A hood is needed over the cable entry on top of a motor that is hosed down (IP65). Origin on the housing's top, on the line of the cables; y rearward, z up.

Under it are:
- a cord grip, 22.4 x 11.6 mm, up to z 8.3, centred on the origin, and larger below z 5.3 (22.7 mm wide, to y 6.8) and z 1.6 (feet 25.4 mm wide to y 5, and 11 mm wide to y 8.8);
- on that a rubber bush, 21.2 x 11 mm with R4 corners, 5.2 mm high when free, which seals the cables when squeezed by 10 to 15%;
- an earth screw at y -12.8, its rounded head 8 mm across, up to z 4.8;
- a 0.8 mm gasket with a 0.25 mm bead, on the housing.

Cables of 8 and 6.5 mm leave upward at x 5.7 and -6.4. Four M2.5 x 10 screws at x ±10.2, y -15 and 10, go into blind holes 4.5 mm deep. A 50 N pull on the cables ends in this piece.

Space: 40 mm wide, y -25 to 15, 20 mm high. 10,000 a year.

Four screws do three jobs here: they press the gasket, squeeze the bush and hold the grip down.

The bush's pocket ends at z 12.8, which leaves 4.5 mm for 5.2 mm of rubber, a squeeze of 13%. A 1.5 mm roof closes it, so the hood is 14.3 mm high. The grip's pocket below is slightly larger. A pull on the cables lifts the grip 0.2 mm and ends at the step between the two pockets. That step is only 0.2 to 0.5 mm wide along its sides and must be proved by test.

Rubber keeps its volume, though. In a pocket with R4 corners like the bush's own, 707 mm³ of rubber must go into 618 mm³, and the hood closes only if the cables give up nearly a quarter of their section. So the pocket has R1.5 corners, which the rubber can swell into. They make the room 672 mm³ and leave the cables to give just under 10%, up to 0.4 mm in diameter. The price is a narrower step at the corners, 0.6 mm instead of 1.6 mm. About 20 mm² of step is left to stop the grip, on which 50 N presses with 2.5 N/mm², little for this plastic.

Ahead of the tower the roof slopes down over the earth screw. Screw seats lie at z 7, which puts 3 mm of thread into the housing. The front pair have round pads let into the slope.

It is moulded in PBT-GF30 V0 and parted at its rim, with 8° of draft round its foot and 1.8° on the tower. A 0.9 mm skirt surrounds the gasket and shields it from the jet.

The part in CadQuery (millimetres):

```python
"""Outlet cover."""

import cadquery as cq

FOOT = ((14, -20), (16, -3), (15.6, 7), (14.6, 13.5))  # half of the outline on the housing
FOOT_DRAFT = 8
BROW_Y, BROW = -19.1, (13.3, 5)  # half width and height of the front face
SHOULDER = (12, 10)
SHOULDER_RUN = 2 / 3
ARCH_H = 15.2
TOWER_W, TOWER_FRONT, TOWER_REAR, TOWER_H, TOWER_EDGE_R = 24.6, -8.4, 7.4, 14.3, 0.4
SCREW_X, SCREW_YS, SCREW_SEAT, SCREW_PAD_D, SCREW_HOLE = 10.2, (-15, 10), 7, 6, 2.9  # the pads are for the front pair
MOTOR_CABLE_D, MOTOR_CABLE_X = 8, 5.7
SIGNAL_CABLE_D, SIGNAL_CABLE_X = 6.5, -6.4
CABLE_HOLES = ((MOTOR_CABLE_X, MOTOR_CABLE_D), (SIGNAL_CABLE_X, SIGNAL_CABLE_D))
COVER_WALL, SKIRT_T, LEDGE_H, ROOM_H = 2.5, 0.9, 0.8, 5.5
COLUMN_DS = (8.4, 5.6)
BUSH = (21.2, 11, 4)  # length, width, corner radius
BUSH_POCKET_R = 1.5  # sharper than the bush's corners, as room for the squeezed rubber
BUSH_TOP = 12.8
BUSH_Z = 8.3
JAWS = (22.4, 11.6, 1.5)
OUTLET_SCREWS = [(side * SCREW_X, y) for y in SCREW_YS for side in (-1, 1)]


def level(z):
    return cq.Workplane("XY", origin=(0, 0, z))


def discs(places, d, z=0):
    return level(z).pushPoints(places).circle(d / 2)


def rounded_rect(length, width, r):
    return cq.Sketch().rect(length, width).vertices().fillet(r)


def foot_outline(inset=0, z=0):
    outline = level(z).polyline([*FOOT, *[(-x, y) for x, y in FOOT[::-1]]]).close()
    if inset:
        outline = outline.offset2D(-inset, "intersection")
    return outline


def roof_section(y, half, high, crown=None):
    """A section across the hood: sloping shoulders and a flat or arched top."""
    foot = half + (high + 1) * SHOULDER_RUN
    section = (
        cq.Workplane("XZ", origin=(0, y, 0))
        .moveTo(-half, high)
        .lineTo(-foot, -1)
        .lineTo(foot, -1)
        .lineTo(half, high)
    )
    if crown:
        section = section.threePointArc((0, crown), (-half, high))
    return section.close().val()


def ruled_loft(sections):
    return cq.Workplane(obj=cq.Solid.makeLoft(sections, True))


def cover_outside():
    tail = SHOULDER[0] + (SHOULDER[1] - SCREW_SEAT) * SHOULDER_RUN
    pads = OUTLET_SCREWS[:2]
    hood = ruled_loft([
        roof_section(FOOT[0][1] - 1, *BROW), roof_section(BROW_Y, *BROW),
        roof_section(TOWER_FRONT + 0.6, *SHOULDER, ARCH_H), roof_section(TOWER_REAR - 1.2, *SHOULDER, ARCH_H),
        roof_section(TOWER_REAR - 0.6, tail, SCREW_SEAT), roof_section(FOOT[-1][1] + 1, tail, SCREW_SEAT),
    ]).intersect(foot_outline().extrude(TOWER_H, taper=FOOT_DRAFT))
    tower = (
        level(0)
        .placeSketch(rounded_rect(TOWER_W, TOWER_REAR - TOWER_FRONT, 1))
        .extrude(TOWER_H, taper=1.8)
        .faces(">Z").edges().fillet(TOWER_EDGE_R)
        .translate((0, (TOWER_FRONT + TOWER_REAR) / 2, 0))
    )
    # round seats for the front screws, let into the slope
    return (
        hood.union(tower)
        .union(discs(pads, SCREW_PAD_D + 0.2, SCREW_SEAT - 3).extrude(3, taper=2))
        .cut(discs(pads, SCREW_PAD_D + 0.1, SCREW_SEAT).extrude(TOWER_H, taper=-2))
    )


def columns(z):
    sketch = level(z)
    for y, d in zip(SCREW_YS, COLUMN_DS):
        sketch = sketch.pushPoints([(-SCREW_X, y), (SCREW_X, y)]).circle(d / 2)
    return sketch


def jaws_outline(z, play=0):
    return level(z).placeSketch(rounded_rect(JAWS[0] + 2 * play, JAWS[1] + 2 * play, JAWS[2] + play))


def cover_room():
    """The room under the cover with its holes."""
    room = (
        ruled_loft([
            roof_section(FOOT[0][1] + 2, BROW[0] - 2, BROW[1] - 1.6),
            roof_section(TOWER_FRONT + 1, SHOULDER[0] - 1.6, SHOULDER[1] - 1.6, ARCH_H - 3),
            roof_section(TOWER_FRONT + 1.3, TOWER_W / 2, ROOM_H), roof_section(FOOT[-1][1], TOWER_W / 2, ROOM_H),
        ])
        .intersect(foot_outline(COVER_WALL).extrude(TOWER_H, taper=FOOT_DRAFT - 3))
        .cut(columns(0).extrude(TOWER_H, taper=-1))
    )
    # pockets for the cord grip and the bush, recess for the gasket, and the holes; a pull on the cables ends at the step between the pockets
    bush_pocket = level(BUSH_TOP).placeSketch(rounded_rect(*BUSH[:2], BUSH_POCKET_R))
    room = (
        room.union(jaws_outline(BUSH_Z + 0.2, 0.1).extrude(ROOM_H - 1 - BUSH_Z, taper=-0.6))
        .union(bush_pocket.extrude(BUSH_Z - BUSH_TOP, taper=-0.6))
        .union(foot_outline(SKIRT_T).extrude(LEDGE_H, taper=FOOT_DRAFT))
        .union(discs(OUTLET_SCREWS, SCREW_HOLE, SCREW_SEAT).extrude(LEDGE_H - SCREW_SEAT, taper=-0.6))
    )
    for x, d in CABLE_HOLES:
        room = room.union(discs([(x, 0)], d + 0.2, BUSH_TOP).extrude(TOWER_H - BUSH_TOP))
    return room


result = cover_outside().cut(cover_room())
```
